A floor-cleaning robot lifts its brush deck with an upright electric actuator. This part holds the actuator's upper end above the chassis. 120 a year.

Datum: the top of two chassis beams, and the middle between them.
- The beams are 30 × 30 mm tubes of stainless 304 with their outer faces 260 mm apart. The part is joined to them for good.
- Two 4 mm lugs, 25 mm apart inside, carry the actuator's pin 150 mm above the datum. They hang from this part, and their upper edges are at 172 mm.
- The pin lies across the beams. Its head and nut must be reached with tools from the sides.
- Sliding blocks on the beams reach 125 mm to each side of the middle and 50 mm up. Keep clear of them.
- An electronics cover begins at 184 mm.
- Load: 216 N downward when lifting, 750 N if the deck jams.
- Splashes of water and detergent.

The load hangs midway between two beams, with other parts in between, so the shape is a bridge: one strip of 4 mm stainless 304, 60 mm wide, laser-cut and bent twice. It welds to the beams and needs no paint.

The legs stand 260 mm apart inside, flat against the beams' outer faces, and overlap them by 24 mm for the welds. That leaves 5 mm beside the sliding blocks. The top ends at 176 mm, 8 mm under the cover. A 20 mm hole in each leg, in line with the pin, lets a key through.

Lifting 216 N, the top sees 108 × 117.5 / 160 = 79 MPa, reckoned as a simple beam. A jam at 750 N gives 275 MPa on the same reckoning, above the yield of about 210 MPa. The welded legs hold the corners and relieve the middle, but that case has to be tested.

The part in FreeCAD (millimetres):

```python
"""Gantry. z = 0 is the underside of its top, 172 mm above the top of the beams."""

import FreeCAD as App
import Part
from FreeCAD import Vector

PLATE = 4
BEND_R = 5
BASE_Z = 262
TUBE_H = 30
BEAM_X = 115
BEAM_W = 30
GANTRY_W, GANTRY_Z = 60, 434
MAST_EYE_Z = 225
ACTUATOR_L = 187


def top_bends(block):
    """The two top edges that run along y."""
    return [e for e in block.Edges if e.CenterOfMass.z > -1 and abs(e.CenterOfMass.y) < 1]


half, foot = BEAM_X + BEAM_W / 2 + PLATE / 2, BASE_Z - TUBE_H + 6 - GANTRY_Z

outer = Part.makeBox(2 * half + PLATE, GANTRY_W, PLATE - foot, Vector(-half - PLATE / 2, -GANTRY_W / 2, foot))
outer = outer.makeFillet(BEND_R + PLATE, top_bends(outer))
inner = Part.makeBox(2 * half - PLATE, GANTRY_W, -foot, Vector(-half + PLATE / 2, -GANTRY_W / 2, foot))
inner = inner.makeFillet(BEND_R, top_bends(inner))
gantry = outer.cut(inner)

bore = Part.makeCylinder(20 / 2, 2 * half + PLATE, Vector(half + PLATE / 2, 0, MAST_EYE_Z + ACTUATOR_L - GANTRY_Z), Vector(-1, 0, 0))
gantry = gantry.cut(bore)  # for the key that holds the actuator's pin

result = gantry
Part.show(result)
```
